M12 screws hold a live steel plate to an earthed steel part on our welding positioner, and the screws must not touch the plate. Design the piece that keeps them apart. From the bottom of its 34 mm counterbore the live plate is 7 mm thick, with a 16.5 mm hole. Behind it lies a 6 mm insulating disc with the same hole, and then the earthed part with the thread. A hardened washer, 30 mm outside and 13 mm bore, goes on top of your piece under the screw head. Each screw is tightened to 70 N m, about 29 kN. The place is warm, and welding voltage is across the joint. Thirty go into each machine, 3,600 a year.

It's a flanged sleeve turned from phenolic laminate rod and parted off. Laminate insulates and keeps its shape under a steady squeeze better than a soft plastic would.

The flange is 30 mm across, the same as the washer, and 3 mm thick. Over the 16.5 mm hole that leaves 493 mm2 to bear on, so 29 kN gives 59 MPa. It also stays 2 mm clear of the counterbore's wall.

The sleeve is 16 mm outside and 12.5 mm inside, so 1.75 mm of laminate stands between screw and plate, with 0.25 mm of play on each side of it. It's 12.5 mm long where plate and disc together are 13 mm. That half millimetre matters: a longer sleeve could bottom on the earthed part and take the clamping force itself.

The model, in CadQuery:

```python
"""Bolt collar."""

import cadquery as cq

COLLAR_D = 16
COLLAR_BORE = 12.5
COLLAR_L = 12.5
COLLAR_FLANGE_D = 30
COLLAR_FLANGE_T = 3

result = (
    cq.Workplane("XY")
    .circle(COLLAR_D / 2)
    .extrude(-COLLAR_L)
    .faces("<Z")
    .edges()
    .chamfer(0.5)
    .union(cq.Workplane("XY").circle(COLLAR_FLANGE_D / 2).extrude(COLLAR_FLANGE_T))
    .cut(
        cq.Workplane("XY", origin=(0, 0, -COLLAR_L))
        .circle(COLLAR_BORE / 2)
        .extrude(COLLAR_L + COLLAR_FLANGE_T)
    )
)
```
